Design the connector wall of a three-pump controller. Measure x from the centreline (+ right from behind), y forward from the rear face, z up from the front plate's lower edge.

- Tray: floor z 16.1, lips to z 33.1, inner faces x ±98.7; M3 holes y 7, x 0, ±88.
- Cover: inside x ±99.8, z 160.9; M3 holes y 7, x ±61.
- At x −83, −57.5, −32: M18 sockets, flat 8.4 below centre, z 132; M6 sockets z 107.5; M3 posts z 97.5; M3 return terminals 8 to the right, z 149.5.
- DB-25 z 43, DE-9 z 62.05, both x −57.5, fixed to a board inside.
- Mains module: cut-out 76 x 30 at x 47, z 129. M4 earth: x 57.5, z 95.5.
- Battery opening: 16 x 20 at x −8, z 129.
- Inner shield: M3 at x −8 and 93, z 112.5 and 145.5.

Plugs push on the M18 sockets with 60 N; a 78 x 54 x 2 steel plate at x −57.5, z 118 backs the sockets. 600 yearly.

The many openings suit laser cutting, in 1 mm DC01 steel that is then bent and zinc-plated. Four 14 mm flanges fold forward and stiffen the panel. The side flanges start at z 33.6, just above the tray's lips, and the corners are relieved so that the bends don't meet. The top and bottom flanges take clinch nuts for the cover and tray screws.

The socket holes follow the M18 thread and its flat with 0.1 mm of play, so a socket can't turn while its nut is tightened. The D-sub openings are 1.2 mm larger above and below and about 1 mm at each side, because the board inside sets where those sockets sit.

For the 60 N push I take a 78 mm wide strip from floor to cover. Just below the backing plate it sees about 900 N mm. Its section modulus is 78/6 = 13 mm³, so the stress is 69 MPa, half of the steel's lowest yield.

The model, in FreeCAD:

```python
"""Rear panel."""

import math

import FreeCAD as App
import Part
from FreeCAD import Vector

T, BEND_R, FLANGE, SCREW_IN = 1, 1, 14, 7
RELIEF = BEND_R + 1.5 * T
CLEAR_M3 = 3.8
CLINCH_M3 = 4.2
W = 201.6
H = 146.8
PLATE_H = 177
BOTTOM, TOP = (PLATE_H - H) / 2, (PLATE_H + H) / 2
FLOOR = BOTTOM + T
CEILING = TOP - T
PAN_X = W / 2 - T - 0.3
TRAY_LIP = 18
TOP_SCREW_X = 61
FOOT_SCREW_X = 88
CHANNEL_MID, CHANNEL_PITCH = -57.5, 25.5
CHANNEL_X = [CHANNEL_MID + i * CHANNEL_PITCH for i in (-1, 0, 1)]
HV_Z = 132
HV_THREAD = 18
HV_FLAT = 8.4
RETURN_DX, RETURN_Z = 8, 149.5
LOCK_Z = 107.5
LOCK_THREAD = 6
POST_Z = 97.5
DSUB_AXIS, DSUB_STACK = 6.3, 19.05
ENTRY_X = 47
ENTRY_Z = 129
ENTRY_CUT = (76, 30)
BLANK_X = -8
BATTERY_WINDOW = (16, 20)
SHIELD_SCREW_X, SHIELD_SCREW_PITCH = (BLANK_X, 93), 33
EARTH_X, EARTH_Z = 57.5, 95.5
PCB_T = 1.6
LONG_STANDOFF = 20
CPU_BOARD_AT = (-95, 2.5, BOTTOM + LONG_STANDOFF)
DSUB_Z = CPU_BOARD_AT[2] + PCB_T + DSUB_AXIS
DSUBS = [(0, 38.4, 47.04), (DSUB_STACK, 16.3, 25.0)]  # height, shell, screw centres: DB-25 and DE-9, IEC 60807
UP = Vector(0, 0, 1)
FORE = Vector(0, 1, 0)

REAR_TOP = [Vector(x, SCREW_IN, TOP) for x in (-TOP_SCREW_X, TOP_SCREW_X)]
REAR_FOOT = [Vector(x, SCREW_IN, BOTTOM) for x in (-FOOT_SCREW_X, 0, FOOT_SCREW_X)]
SHIELD_SEATS = [Vector(x, 0, ENTRY_Z + s * SHIELD_SCREW_PITCH / 2) for x in SHIELD_SCREW_X for s in (-1, 1)]
HV_SEATS, LOCK_SEATS, POST_SEATS = ([Vector(x, 0, z) for x in CHANNEL_X] for z in (HV_Z, LOCK_Z, POST_Z))
RETURN_STUDS = [Vector(x + RETURN_DX, 0, RETURN_Z) for x in CHANNEL_X]
EARTH_STUD = Vector(EARTH_X, 0, EARTH_Z)
ENTRY, BLANK, DSUB = Vector(ENTRY_X, 0, ENTRY_Z), Vector(BLANK_X, 0, ENTRY_Z), Vector(CHANNEL_MID, 0, DSUB_Z)
JACKS = [Vector(s * pitch / 2, 0, y) for y, _, pitch in DSUBS for s in (-1, 1)]


def fold(width, length):
    """Sheet bent to a channel that opens toward +y, centred on x and running up from z = 0."""

    def block(half, y, radius):
        box = Part.makeBox(2 * half, FLANGE, length, Vector(-half, y, 0))
        corners = [e for e in box.Edges
                   if abs(e.CenterOfMass.z - length / 2) < 1e-6 and abs(e.CenterOfMass.y - y) < 1e-6]
        return box.makeFillet(radius, corners)

    return block(width / 2, 0, BEND_R + T).cut(block(width / 2 - T, T, BEND_R))


def pan():
    """A cross panel with four flanges toward the front; the side flanges end above the tray's lips."""
    upright = fold(CEILING - FLOOR, 2 * (PAN_X - RELIEF))
    upright = upright.rotated(Vector(0, 0, 0), FORE, 90)
    upright = upright.translated(Vector(RELIEF - PAN_X, 0, (FLOOR + CEILING) / 2))
    start, end = BOTTOM + TRAY_LIP + T / 2, CEILING - RELIEF
    cross = fold(2 * PAN_X, end - start).translated(Vector(0, 0, start))
    return upright.fuse(cross).removeSplitter()


def pierce(places, d, axis=FORE):
    """Cutters for round holes through the sheet at the places."""
    return [Part.makeCylinder(d / 2, 6 * T, p - axis * (3 * T), axis) for p in places]


def window(place, size):
    """Cutter for a rectangular opening in the panel."""
    width, height = size
    return Part.makeBox(width, 6 * T, height, place - Vector(width / 2, 3 * T, height / 2))


def d_shell(width, grow):
    """Cutter with the outline of a D-sub socket's shell, grown all round."""
    z = 7.9 / 2 + grow
    top = (width + 1) / 2 + grow
    foot = top - 2 * z / math.tan(math.radians(80))
    corners = [(-top, z), (-foot, -z), (foot, -z), (top, z), (-top, z)]
    outline = Part.makePolygon([Vector(x, -3 * T, h) for x, h in corners])
    prism = Part.Face(outline).extrude(FORE * (6 * T))
    return prism.makeFillet(2.4 + grow, [e for e in prism.Edges if abs(e.CenterOfMass.y) < 1e-6])


def keyed_round(grow):
    """Cutter with the section of an HV socket's thread, with its flat."""
    r, flat = HV_THREAD / 2 + grow, HV_FLAT + grow
    x = math.sqrt(r**2 - flat**2)
    a, b = Vector(-x, -3 * T, -flat), Vector(x, -3 * T, -flat)
    outline = Part.Wire([Part.Arc(a, Vector(0, -3 * T, r), b).toShape(), Part.makeLine(b, a)])
    return Part.Face(outline).extrude(FORE * (6 * T))


cutters = [keyed_round(0.1).translated(p) for p in HV_SEATS]
cutters += [d_shell(width, 1.2).translated(DSUB + Vector(0, 0, y)) for y, width, _ in DSUBS]
cutters.append(window(ENTRY, ENTRY_CUT))
cutters.append(window(BLANK, BATTERY_WINDOW))
cutters += pierce(REAR_TOP + REAR_FOOT, CLINCH_M3, UP)
cutters += pierce(SHIELD_SEATS + POST_SEATS + [DSUB + jack for jack in JACKS], CLEAR_M3)
cutters += pierce(LOCK_SEATS, LOCK_THREAD + 0.2)
cutters += pierce(RETURN_STUDS, 3)
cutters += pierce([EARTH_STUD], 4)

result = pan().cut(cutters)
Part.show(result)
```
